- Job: the pivot of a bicycle rim brake's two arms, and the stud that fixes the brake to the frame.
- Positions are measured from the face that holds the front thrust washer (14 mm outside, 8.1 mm bore).
- 0 to 18.66 mm: two arms with 8 mm bushes, and their washers, 18.60 mm thick in all. They must keep 0.06 mm of play.
- 18.66 to 28.36 mm: a steel collar, bored 8.02 mm for its first 6 mm and 6.1 mm beyond. It must rest on the bolt, never on the arms.
- 28.36 to 33.56 mm: an M6 x 1 lock nut, tightened to 6 N m while the bolt is held from the front.
- From 41.1 mm: the frame nut, M6 x 1, with 9 mm of thread, tightened to 10 N m.
- Bending: 20 N m at the collar's front face.
- Rain and road salt; 100,000 a year.

The bending decides where the thread may begin. On a 5.35 mm thread neck, 20 N m gives about 1,330 MPa; on a 7.96 mm journal it gives 404 MPa. So the journal runs the full 18.66 mm and 6 mm on into the collar, 24.66 mm in all. Its end is the shoulder that sets the play. It carries the 8.3 kN of the frame nut (10 N m / (0.2 x 6 mm)) on about 17 mm², or 490 MPa.

That calls for boron steel 23MnB4, hardened to class 10.9, which yields near 940 MPa. The blank is cold headed and the thread rolled. Journal and shoulder are ground, then the bolt is plated and baked. A 2.5 mm neck separates journal and thread, with a 0.3 mm radius at its root.

The thread ends at 47.5 mm, which puts 6.4 mm into the frame nut. The head is 13 mm across and 3.4 mm high, with a socket for a 4 mm key.

The part in CadQuery (millimetres):

```python
"""Centre bolt."""

import math

import cadquery as cq

M6 = 6
KEY_4 = 4.1
BUSH_BORE = 8
THRUST_T = 0.5
END_PLAY = 0.03
Y_BACK = 0.3
C_FRONT = -17.3
BOLT_HEAD_D, BOLT_HEAD_H, BOLT_SOCKET, BOLT_L = 13, 3.4, 3, 47.5
BOLT_Z, COLLAR_Z = C_FRONT - END_PLAY - THRUST_T, Y_BACK + END_PLAY + THRUST_T
PILOT_L = 6
JOURNAL_D, JOURNAL_L = BUSH_BORE - 0.04, COLLAR_Z + PILOT_L - BOLT_Z  # f7 once plated
BOLT_ROOT_R, BOLT_THREAD = 0.3, JOURNAL_L + 2.5  # a plain neck lies between journal and thread


def shape(corners):
    """A flat face from its corners; a third number rounds that corner."""
    points = [c[:2] for c in corners]
    sketch = cq.Sketch().polygon([*points, points[0]])
    for x, y, radius in (c for c in corners if len(c) == 3):
        sketch.vertices(cq.selectors.NearestToPointSelector((x, y, 0))).fillet(radius).reset()
    return sketch


def turned(profile):
    """A round body about z, from corners of (radius, z)."""
    return cq.Workplane("XZ").placeSketch(shape(profile)).revolve(360, (0, 0, 0), (0, 1, 0))


def hexagon(flats, z0, z1):
    return cq.Workplane("XY", origin=(0, 0, z0)).polygon(6, flats / math.cos(math.pi / 6)).extrude(z1 - z0)


def rolled_shank(d, pitch, start, length):
    """Profile of a rolled thread from its run-out to the tip."""
    blank = (d - 0.65 * pitch) / 2
    return [(blank, start), (blank, start + pitch), (d / 2, start + pitch), (d / 2, length), (0, length)]


BOLT_HEAD = [(0, -BOLT_HEAD_H), (3.3, -BOLT_HEAD_H, 1), (BOLT_HEAD_D / 2, -1.5, 1.5), (BOLT_HEAD_D / 2, 0, 0.3)]

(neck, _), *stud = rolled_shank(M6, 1, BOLT_THREAD - 1, BOLT_L)
bolt = turned(
    [*BOLT_HEAD, (JOURNAL_D / 2, 0), (JOURNAL_D / 2, JOURNAL_L, 0.15), (neck, JOURNAL_L, BOLT_ROOT_R), *stud]
).cut(hexagon(KEY_4, -BOLT_HEAD_H, BOLT_SOCKET - BOLT_HEAD_H))

result = bolt
```
